- Base plate of a 400 mm cube satellite; two a year.
- Datum: centre of the underside.
- Ring below, seat 280 to 326 mm across. Twelve M6 screws from above, every 30° from +x on a 300 mm circle, 5,800 N each under 18 mm washers. Three 6 mm dowels stand 6 mm proud on that circle at 75, 165 and 315°; they must centre the plate.
- Wall rails above: M5 from below at x = −136.5, −73.5, −10.5, 52.5, 115.5, y = −174, repeated every 90°.
- Two batteries above, covering some ring screws: M4 at x = 72 ± 66, y = −119, −32, 55, and half a turn round; 7 mm of screw.
- Switch units below at 126 and 306°, as (outward, across): 22 mm spigot, 8 mm high, at (127, −6.3); M4 at (109, 14.7), (130, 14.7), (65, −15.8).
- Centre: grommet for a 20 mm hole in 1.5 mm.
- Load: 2,940 N sideways and up, 500 N m.

The ring screws settle the material. 5,800 N under an 18 mm washer on a 7 mm hole is 27 MPa for good, which plastics creep under. I mill the plate from 6061-T6, 20 mm thick. That sinks the M6 heads 8.5 mm, clear of the batteries, and leaves 11.5 mm beneath them.

Solid, it would weigh 400 × 400 × 20 mm × 2.7 g/cm³ = 8.6 kg. So the underside is pocketed 17 mm deep, which leaves a 3 mm skin. Ribs 5 mm wide run to every ring screw and from every rail screw to the ring, where the load goes. Pocket corners of 6.5 mm radius suit a 12 mm cutter.

The M4 threads are blind, 9 mm deep, in 12 mm bosses. The dowels enter radial slots of 9 × 6.2 mm: each fixes the plate crosswise only, so three centre it without fighting over the circle's diameter. Clamped friction carries the side load: 12 × 5,800 × 0.2 = 14 kN against 2.9 kN.

The model, in FreeCAD:

```python
"""Floor plate."""

import FreeCAD as App
import Part
from FreeCAD import Vector
from math import atan2, cos, degrees, hypot, radians, sin

SIDE = 400
FLOOR_T, PANEL_T = 20, 10
INNER = SIDE / 2 - PANEL_T  # from the axis to a wall's inner face
FLOOR_SKIN, FLOOR_RIB, FLOOR_POCKET_R = 3, 5, 6.5  # the floor is a metal load plate, pocketed from below
FLOOR_TAP, FLOOR_BOSS, RAIL_BOSS = 9, 12, 17  # depth of its M4 threads; bosses round them, and round the screws of the lower rails
VENT_HOLE = 20
VENT_SEAT = 30
GAUGE = 16
STAGGER = 21
RAIL_PITCH = 63
RAIL_FOOT = [(k - 2) * RAIL_PITCH - STAGGER / 2 for k in range(5)]
RAIL_SINK = (11, 6.5)  # counterbore in the floor for the screws of the lower rails
RING_WALL_D = 326
RING_PCD = 300
RING_BOLTS = 12
RING_BOLT_HOLE, RING_BOLT_SINK = 7, (19, 8.5)  # hole and counterbore in the floor
DOWEL_TURNS = (75, 165, 315)
DOWEL_SLOT, DOWEL_SLOT_DEEP = (9, 6.2), 7  # radial slots keep the floor centred
PACK_LUGS = [(x, y) for x in (-66, 66) for y in (-87, 0, 87)]
PACK_FLOOR_AT = (72, -32)
GROMMET_T = 1.5
SWITCH_R, SWITCH_TURNS = 127, (126, 306)
BRACKET_IN = -28
BRACKET_OUT = 24
BRACKET_FRONT = -10
BRACKET_REACH = 28
BRACKET_HOLES = [(-18, 21), (3, 21)]
PILOT_SEAT = (22.2, 9)
PIN_Y = 6.3
LEAD_CLIP_X = -62
LEAD_CLIP_HOLE = 9.5
PITCH = {2: 0.4, 2.5: 0.45, 3: 0.5, 4: 0.7, 5: 0.8, 6: 1}
CLEAR = {2.5: 2.9, 3: 3.4, 4: 4.5, 5: 5.5, 6: 6.6}
ORIGIN, Z = Vector(0, 0, 0), Vector(0, 0, 1)
TOP, BOTTOM = (FLOOR_T, -1), (0, 1)  # height of a face, and the way into the floor from it


def drill_depth(d, depth):
    """How deep the core hole of a blind thread goes."""
    return depth + 2 * PITCH[d]


def bore(d, depth, spot, side):
    z, way = side
    return Part.makeCylinder(d / 2, depth, Vector(spot[0], spot[1], z), Vector(0, 0, way))


def blind_thread(d, depth, spot, side):
    return [bore(d, depth, spot, side), bore(d - PITCH[d], drill_depth(d, depth), spot, side)]


def counterbored(d, sink, spot, side):
    return [bore(d, FLOOR_T, spot, side), bore(sink[0], sink[1], spot, side)]


RING_BOLT_SPOTS = [(RING_PCD / 2 * cos(radians(a)), RING_PCD / 2 * sin(radians(a))) for a in range(0, 360, 360 // RING_BOLTS)]


def turned(turn, x=0, y=0):
    """A place at x, y in a frame turned about the axis."""
    return App.Placement(ORIGIN, App.Rotation(Z, turn)) * App.Placement(Vector(x, y, 0), App.Rotation())


def switch_place(turn):
    """Where a switch unit's spigot sits, with x pointing outward from the ring's axis and y across."""
    return turned(turn, SWITCH_R, -PIN_Y)


SWITCHES = [switch_place(turn) for turn in SWITCH_TURNS]


def spots(place, points):
    moved = [place.multVec(Vector(x, y, 0)) for x, y in points]
    return [(p.x, p.y) for p in moved]


FLOOR_PACKS = [turned(turn, *PACK_FLOOR_AT) for turn in (0, 180)]
FLOOR_RAIL_SPOTS = [p for k in range(4) for p in spots(turned(90 * k), [(x, GAUGE - INNER) for x in RAIL_FOOT])]
FLOOR_PACK_SPOTS = [p for place in FLOOR_PACKS for p in spots(place, PACK_LUGS)]
FLOOR_SWITCH_SPOTS = [p for place in SWITCHES for p in spots(place, [*BRACKET_HOLES, (LEAD_CLIP_X, -LEAD_CLIP_HOLE)])]
FLOOR_PILOT_SPOTS = [p for place in SWITCHES for p in spots(place, [(0, 0)])]


def disc(r, x=0, y=0):
    return Part.Face(Part.Wire(Part.makeCircle(r, Vector(x, y, 0))))


def dowel_slots():
    r = DOWEL_SLOT[1] / 2
    h = DOWEL_SLOT[0] / 2 - r
    slot = Part.Face(Part.Wire([
        Part.LineSegment(Vector(-h, -r, 0), Vector(h, -r, 0)).toShape(),
        Part.Arc(Vector(h, -r, 0), Vector(h + r, 0, 0), Vector(h, r, 0)).toShape(),
        Part.LineSegment(Vector(h, r, 0), Vector(-h, r, 0)).toShape(),
        Part.Arc(Vector(-h, r, 0), Vector(-h - r, 0, 0), Vector(-h, -r, 0)).toShape(),
    ])).extrude(Vector(0, 0, DOWEL_SLOT_DEEP))
    return [slot.transformed(turned(turn, RING_PCD / 2).toMatrix()) for turn in DOWEL_TURNS]


def floor_pockets():
    """They leave a rim, the ring's seat, a rib to each ring bolt and each rail screw, the bosses, and a pad for each switch unit."""
    r, rib = FLOOR_POCKET_R, FLOOR_RIB + 2 * FLOOR_POCKET_R
    seat = disc(RING_WALL_D / 2 + r).cut(disc((RING_PCD - RING_BOLT_SINK[0] - FLOOR_RIB) / 2 - r))
    # drawn smaller by their corner radius, and then grown by it
    side = SIDE - FLOOR_RIB - rib
    pockets = Part.makePlane(side, side, Vector(-side / 2, -side / 2, 0)).cut(seat)
    keep = []
    for k in range(RING_BOLTS):
        bar = Part.makePlane(RING_PCD / 2, rib, Vector(0, -rib / 2, 0))
        keep.append(bar.rotated(ORIGIN, Z, k * 360 / RING_BOLTS))
    for x, y in FLOOR_RAIL_SPOTS:  # from the ring's seat through the screw and out to the rim
        bar = Part.makePlane(2 * hypot(x, y) - RING_PCD, rib, Vector(RING_PCD / 2, -rib / 2, 0))
        keep.append(bar.rotated(ORIGIN, Z, degrees(atan2(y, x))))
    for d, points in ((RAIL_BOSS, FLOOR_RAIL_SPOTS), (FLOOR_BOSS, FLOOR_PACK_SPOTS + FLOOR_SWITCH_SPOTS)):
        keep += [disc(d / 2 + r, x, y) for x, y in points]
    for place in SWITCHES:
        pad = Part.makePlane(BRACKET_OUT - BRACKET_IN, BRACKET_REACH - BRACKET_FRONT + rib, Vector(BRACKET_IN - r, BRACKET_FRONT - FLOOR_RIB - r, 0))
        keep.append(pad.transformed(place.toMatrix()))
    pockets = pockets.cut(keep)
    return [face.makeOffset2D(r) for face in pockets.Faces]


floor = Part.makeBox(SIDE, SIDE, FLOOR_T, Vector(-SIDE / 2, -SIDE / 2, 0))
pockets = [face.extrude(Vector(0, 0, FLOOR_T - FLOOR_SKIN)) for face in floor_pockets()]
floor = floor.cut(pockets)

holes = []
for spot in RING_BOLT_SPOTS:
    holes += counterbored(RING_BOLT_HOLE, RING_BOLT_SINK, spot, TOP)
for spot in FLOOR_RAIL_SPOTS:
    holes += counterbored(CLEAR[5], RAIL_SINK, spot, BOTTOM)
for spot in FLOOR_PACK_SPOTS:
    holes += blind_thread(4, FLOOR_TAP, spot, TOP)
for spot in FLOOR_SWITCH_SPOTS:
    holes += blind_thread(4, FLOOR_TAP, spot, BOTTOM)
for spot in FLOOR_PILOT_SPOTS:
    holes.append(bore(*PILOT_SEAT, spot, BOTTOM))
holes += dowel_slots()
holes += counterbored(VENT_HOLE, (VENT_SEAT, FLOOR_T - GROMMET_T), (0, 0), BOTTOM)

result = floor.cut(holes).removeSplitter()
Part.show(result)
```
